Two of these sit side by side in a robot's wrist. Each takes the drive from a spur wheel at one end to a bevel pinion at the other.

Datum: the end face toward the pinion, on which the back of the pinion's bearing rests.
- Pinion: its 15.01 mm shank reaches 21 mm past the datum, with a 5 x 5 x 16 key; its last 5 mm is 14.9 mm across. It must sit tight.
- Second bearing: taper roller, 15 mm bore, its back 68 mm from the datum.
- Spur wheel: 12 mm bore, from 82.75 to 113.75 mm, with a 4 mm keyway; it must not creep off the end.
- Housing bore: 35 mm.
- Peak torque 23 Nm, reversing; tooth force on the wheel 1.07 kN, 108 mm from the datum.
- Oil bath.
- Yearly: 3,000.

One end has to hold a 15 mm shank inside it, the other has to pass a 12 mm wheel bore, so the part steps down from a thick socket. It is turned from 25.4 mm bar of 42CrMo4, which clears the 35 mm bore by 4.8 mm.

The socket is ground to 14.98 mm, 0.03 mm tight on the shank, and is 26 mm deep, so the shank never bottoms. Its keyway leaves 2.7 mm of wall at the corners. The shank's loose tip lets the key find its way before the press fit bites.

The keyway ends 21 mm deep, and against solid steel there the slotting tool has no run-out. So a relief 21 mm across is turned in the socket's last 5 mm, from 21 mm deep to the floor; it clears the keyway's corners by 0.5 mm, where 20 mm clears them by only 0.04 mm, and leaves 2.2 mm of wall all round.

The full diameter ends at 68 mm as the second bearing's shoulder. Behind it come a 15.01 mm bearing seat and the 12.01 mm wheel seat, with a circlip groove beyond the wheel.

The wheel overhangs, so the weak section is the inner end of its keyseat, 2.5 mm deep in 12 mm. There 1,070 N x 22.5 mm on a section modulus of 132 mm³ makes about 182 MPa, and 23 Nm adds 76 MPa of shear. Tempered steel bears that with room for the keyway's notch.

CAD program (FreeCAD, mm):

```python
"""Side shaft, drawn along z with the pinion's end up. The datum face lies at z = -72.25, and the wheel's end at z = -189."""

import FreeCAD as App
import Part
from FreeCAD import Vector

FOREARM_LENGTH = 795
LEAD = 0.5
SEAT = 0.01
PRESS = 0.03
SHIM = 0.5  # shim rings are picked at assembly, from 0.1 to 1 in steps of 0.01, to set preload, end play and backlash
KEY_4 = (4, 4, 2.5, 25)  # DIN 6885: width, height, sunk, length
BEVEL_KEY = (5, 5, 3, 16)
BEARING_BORE, BEARING_WIDTH = 15, 11.75  # ISO 355, 30202

JOINT_X = 636
FRONT_PLANE_5 = 609
WRIST_JOINT = JOINT_X - FOREARM_LENGTH
SIDE_FLOOR = -60
RING_WIDTH = 5
RING_NOSE = 2
SIDE_CUPS_X = (WRIST_JOINT + RING_WIDTH + RING_NOSE, SIDE_FLOOR - SHIM)
SIDE_BEARINGS_X = (SIDE_CUPS_X[0] + BEARING_WIDTH, SIDE_CUPS_X[1] - BEARING_WIDTH)  # the shaft's shoulders


def keyseat(d, key, height):
    width, _, sunk, length = key
    r, x = width / 2, d / 2 - sunk
    low, high = height - length / 2, height + length / 2
    a, b = Vector(x, -r, low + r), Vector(x, r, low + r)
    c, e = Vector(x, r, high - r), Vector(x, -r, high - r)
    wire = Part.Wire([
        Part.Arc(a, Vector(x, 0, low), b).toShape(),
        Part.LineSegment(b, c).toShape(),
        Part.Arc(c, Vector(x, 0, high), e).toShape(),
        Part.LineSegment(e, a).toShape(),
    ])
    return Part.Face(wire).extrude(Vector(sunk + 1, 0, 0))


CIRCLIP_GROOVE, CIRCLIP_THICK = 11.5, 1  # DIN 471

SIDE_D = 25.4
SIDE_WHEEL_X, SIDE_WHEEL_BORE, SIDE_HUB, SIDE_KEY_X = FRONT_PLANE_5 - FOREARM_LENGTH, 12, 31, -170
SOCKET_D = BEARING_BORE + SEAT - PRESS
SOCKET_FLOOR = SIDE_BEARINGS_X[1] - 26
BEVEL_END = -SOCKET_FLOOR - 5  # the pinion's shank and the socket's keyway both end at z = -BEVEL_END, 5 mm short of the socket's floor
RELIEF_D = 21  # from the keyway's end to the socket's floor; the slotting tool runs out into it

start = SIDE_WHEEL_X - 3
groove_start = SIDE_WHEEL_X - 1.1
groove_end = groove_start + CIRCLIP_THICK + 0.1
hub_end = SIDE_WHEEL_X + SIDE_HUB
shoulder, datum = SIDE_BEARINGS_X
wheel_r = (SIDE_WHEEL_BORE + SEAT) / 2
bearing_r = (BEARING_BORE + SEAT) / 2

outside = [
    (wheel_r - LEAD, start), (wheel_r, start + LEAD),
    (wheel_r, groove_start), (CIRCLIP_GROOVE / 2, groove_start),
    (CIRCLIP_GROOVE / 2, groove_end), (wheel_r, groove_end),
    (wheel_r, hub_end), (bearing_r - LEAD, hub_end), (bearing_r, hub_end + LEAD),
    (bearing_r, shoulder), (SIDE_D / 2 - LEAD, shoulder), (SIDE_D / 2, shoulder + LEAD),
    (SIDE_D / 2, datum - LEAD), (SIDE_D / 2 - LEAD, datum),
]
inside = [
    (0, start), (0, SOCKET_FLOOR), (RELIEF_D / 2, SOCKET_FLOOR), (RELIEF_D / 2, -BEVEL_END), (SOCKET_D / 2, -BEVEL_END),
    (SOCKET_D / 2, datum - LEAD), (SOCKET_D / 2 + LEAD, datum),
]
points = [Vector(r, 0, z) for r, z in outside + inside[::-1]]
half_section = Part.Face(Part.makePolygon(points + points[:1]))
shaft = half_section.revolve(Vector(0, 0, 0), Vector(0, 0, 1), 360)
shaft = shaft.cut(keyseat(SIDE_WHEEL_BORE, KEY_4, SIDE_KEY_X))


def keyway_top(d, key):
    return d / 2 + key[1] - key[2] + 0.15


def keyway(d, key, start, end):
    return Part.makeBox(keyway_top(d, key), key[0], end - start, Vector(0, -key[0] / 2, start))


shaft = shaft.cut(keyway(SOCKET_D, BEVEL_KEY, -BEVEL_END, datum))

result = shaft
Part.show(result)
```
